- Holds the cells of a pool robot dry, in a bay open from below.
- Datum: middle of the bay, at the level of the ledges beside it; z up.
- Bay: 209 x 123 mm at its roof, z 22.5, and slightly wider below. Its edges along the ledges are bevelled by 1.3 mm at 45 degrees, which leaves room for a radius on top of the case's ears.
- Ledges: six holes for 3.5 mm screws from below, at x ±114.5, y 0 and ±45. The screw heads are 10 mm wide and 2.9 mm high.
- The case must be able to shift 1 mm each way, so that a plug on its lid finds a fixed socket.
- Lid: 206.6 x 120.6 mm, 3 mm thick, underside at z 19, to be joined watertight.
- Nothing may hang below z -7, the robot's underside.
- Contents: 18 cells, 18.4 x 65 mm, six rows of three, 0.88 kg with their nickel strips and protection board. The board lies on the cells and stands 1.5 mm over them. Strips cross between the third and fourth rows at x ±33 and ±99, 5.2 mm above the cells' undersides.
- Water pressure 0.05 MPa from all sides; chlorine and salt. The leak test puts 0.05 MPa inside.
- Quantity: 30,000 a year.

The floor is the weak face: 0.05 MPa over 207 x 121 mm is 1,250 N. A thicker floor would take height from the cells. Instead three upright props, 2.4 mm thick at the foot and 1.9 mm at the lid, stand in a line between the third and fourth rows. They reach the lid, and cut the free span from 115 to 56 mm.

PC-ABS is moulded with 3 mm walls, which the draft thins to 2.6 mm at the rim, and the lid can be welded to the rim and the props. The outside, 207 x 121 mm, leaves 1 mm to the bay on every side. Low ribs, 4 mm high, lie in the hollows between the rows and keep them in place. They do not part the cells, which touch at their pitch of 18.4 mm.

Ears 3 mm thick lie under the ledges. Their holes are 5.5 mm for 3.5 mm screws, which gives the 1 mm of shift. The screw heads end 1.1 mm above the robot's underside, so they do not catch on the pool floor.

The sides narrow both ways from the level of the ledges, so the mould parts there. The inside corners along the floor have a 1.5 mm radius.

A failed cell gives off litres of hot gas, and a plain welded case would have no way out for it, so it could burst. The floor therefore takes a one-way relief valve, in the gap between two props, at x 33, y 0. It must open between 0.06 and 0.1 MPa, so that it stays shut in the leak test, with at least 20 mm² of free passage. Four holes of 2.6 mm give 21 mm².

A stainless plate, 11 mm across and 1 mm thick with its silicone washer, shuts the holes from outside, on the washer's lip, 10.4 mm across. Its 2 mm pin passes up through the floor, where a spring under a clip pulls it shut with 6 N. The leak test pushes with 4.2 N; the valve opens at 0.07 MPa, and is fully open, 0.7 mm down, at 0.1 MPa and 8.5 N. Water outside only presses it tighter. The spring is of 0.5 mm stainless wire, 4.2 mm wide, with five coils, three of them active, and its ends ground flat. It is 3.2 mm long when the valve is shut, and solid at 2.5 mm, which stops the valve at 0.7 mm; with unground ends it would stop at 0.2 mm and choke the gas. The valve is fitted before the cells.

The plate lies in a recess 12.5 mm wide and 1.7 mm deep, so even open it does not stand below z -7. The pin ends at z -0.1, as a live strip crosses over it at z 1.2. The recess leaves 1.3 mm of floor, but water puts only 6 N on that round, and the ends of the two props stand over its edge.

CAD program (FreeCAD, mm):

```python
"""Battery case, drawn about the middle of its bay. Here z = 0 lies 21 mm under the ledges, which are the brief's datum."""

import math
import FreeCAD as App
import Part
from FreeCAD import Vector


def tan(degrees):
    return math.tan(math.radians(degrees))


SIDES = (1, -1)  # right, left; also front, rear
WALL = 3
DRAFT = 0.6
CORNER_R, RIB_R, ROOT_R = WALL / 2, 1.2, 0.8  # inside corners: between walls, at loaded ribs and bosses, at light ones
BATTERY_SCREW_CLEAR = 5.5  # washer head over a wide hole: the battery floats 1 mm each way, and its plug locates it
FLOOR_Z = 14
BAY_Y = -89.5
BAY_W = 209
BAY_L = 123
LEDGE_Z = 21
BATTERY_SCREWS = [(s * 114.5, BAY_Y + dy) for s in SIDES for dy in (45, 0, -45)]
CASE_W, CASE_L, CASE_Z = BAY_W - 2, BAY_L - 2, 40
CELL_D, CELL_L = 18.4, 65  # 18650 cells
PROP_T = 2.4
CELL_ROWS = [PROP_T / 2 + 0.2 + (k + 0.5) * CELL_D for k in range(3)]
VALVE_X, VALVE_D, VALVE_DEEP = (CELL_L + 1) / 2, 12.5, 1.7  # recess for the relief valve's plate, with room for its lift
VALVE_PIN_HOLE, PORT_D, PORT_PITCH = 2.2, 2.6, (3.6, 6.2)  # the four ports clear the valve's spring and the props' feet
ORIGIN, UP = Vector(0, 0, 0), Vector(0, 0, 1)


def rod(d, z0, z1, x=0, y=0):
    return Part.makeCylinder(d / 2, z1 - z0, Vector(x, y, z0))


def oblong(corners, r, z):
    """A flat face with round corners of radius r about the given centres."""
    ways = [Vector(r, 0, z), Vector(0, r, z), Vector(-r, 0, z), Vector(0, -r, z)]
    edges = []
    for k in range(4):
        after = (k + 1) % 4
        edges.append(Part.makeCircle(r, corners[k] + Vector(0, 0, z), UP, 90 * k, 90 * k + 90))
        edges.append(Part.makeLine(corners[k] + ways[after], corners[after] + ways[after]))
    return Part.Face(Part.Wire(edges))


def pad(w, l, r, z0, z1, draft=DRAFT, foot=0):
    """A block with round corners, w by l at z0, that narrows toward z1; foot is the radius of its edge at z0."""
    grow = -abs(z1 - z0) * tan(draft)
    if z1 < z0:
        return pad(w + 2 * grow, l + 2 * grow, r + grow, z1, z0, -draft)
    a, b = w / 2 - r, l / 2 - r
    corners = [Vector(a, b, 0), Vector(-a, b, 0), Vector(-a, -b, 0), Vector(a, -b, 0)]

    # outline of the side, measured from the axis of a corner
    base_r, start, section = r, Vector(r, 0, z0), []
    if foot:
        lean = math.radians(-draft)
        middle = (math.pi / 2 + lean) / 2
        base_r = r + foot * math.tan(lean) - foot / math.cos(lean)
        bend = Vector(base_r + foot * math.cos(middle), 0, z0 + foot - foot * math.sin(middle))
        start = Vector(base_r + foot * math.cos(lean), 0, z0 + foot - foot * math.sin(lean))
        section.append(Part.Arc(Vector(base_r, 0, z0), bend, start).toShape())
    section.append(Part.makeLine(start, Vector(r + grow, 0, z1)))

    faces = [oblong(corners, base_r, z0), oblong(corners, r + grow, z1)]
    for k, corner in enumerate(corners):
        for edge in section:
            side = edge.rotated(ORIGIN, UP, 90 * k).translated(corner)
            faces.append(side.revolve(corner, UP, 90))
            faces.append(side.extrude(corners[k - 1] - corner))
    return Part.makeSolid(Part.makeShell(faces))


def rib(length, thick, z0, z1, root=ROOT_R):
    """A rib along x that stands on z0, with a radius at its root."""
    x, y = length / 2, thick / 2
    narrow = (z1 - z0) * tan(DRAFT)
    body = Part.makeWedge(-x, z0, -y, -y + narrow, -x + narrow, x, z1, y, y - narrow, x - narrow)
    body = body.rotated(ORIGIN, Vector(1, 0, 0), 90)
    base = Part.makeBox(length + 4 * root, thick + 4 * root, 1, Vector(-x - 2 * root, -y - 2 * root, z0 - 1))
    body = body.fuse(base)
    edges = [
        e for e in body.Edges
        if abs(e.CenterOfMass.z - z0) < 0.01
        and abs(e.CenterOfMass.x) < x + root
        and abs(e.CenterOfMass.y) < y + root
    ]
    return body.makeFillet(root, edges).cut(base)


case = pad(CASE_W, CASE_L, 5, LEDGE_Z, CASE_Z).fuse(pad(CASE_W, CASE_L, 5, LEDGE_Z, FLOOR_Z))
case = case.fuse(pad(2 * BATTERY_SCREWS[0][0] + 12, CASE_L - 14, 5, LEDGE_Z, LEDGE_Z - WALL))

# inside corners above and below the ledges
ledge_edges = [
    e for e in case.Edges
    if min(abs(e.CenterOfMass.z - z) for z in (LEDGE_Z, LEDGE_Z - WALL)) < 0.01
    and abs(e.CenterOfMass.y) < 0.01
    and abs(abs(e.CenterOfMass.x) - CASE_W / 2) < 0.1
]
case = case.makeFillet(CORNER_R, ledge_edges)
case = case.cut(pad(CASE_W - 2 * WALL, CASE_L - 2 * WALL, 2, FLOOR_Z + WALL, CASE_Z, -DRAFT, CORNER_R))

cell_rib = rib(CASE_W - 2 * WALL + 1, 1.8, FLOOR_Z + WALL, FLOOR_Z + WALL + 4)  # ribs between the cells
case = case.fuse([cell_rib.translated(Vector(0, s * (y + CELL_D / 2), 0)) for s in SIDES for y in CELL_ROWS[:-1]])

prop = rib(CELL_L - 8, PROP_T, FLOOR_Z + WALL, CASE_Z, RIB_R)  # prop floor and lid against 5 m of water
case = case.fuse([prop.translated(Vector(k * (CELL_L + 1), 0, 0)) for k in (-1, 0, 1)])

case = case.cut([rod(BATTERY_SCREW_CLEAR, FLOOR_Z, LEDGE_Z, x, y - BAY_Y) for x, y in BATTERY_SCREWS])

# relief valve, which lets a failed cell's gas out
case = case.cut(rod(VALVE_D, FLOOR_Z - 1, FLOOR_Z + VALVE_DEEP, VALVE_X))
case = case.cut(rod(VALVE_PIN_HOLE, FLOOR_Z - 1, FLOOR_Z + WALL + 1, VALVE_X))
case = case.cut([
    rod(PORT_D, FLOOR_Z - 1, FLOOR_Z + WALL + 1, VALVE_X + i * PORT_PITCH[0] / 2, j * PORT_PITCH[1] / 2)
    for i in SIDES for j in SIDES
])

result = case
Part.show(result)
```
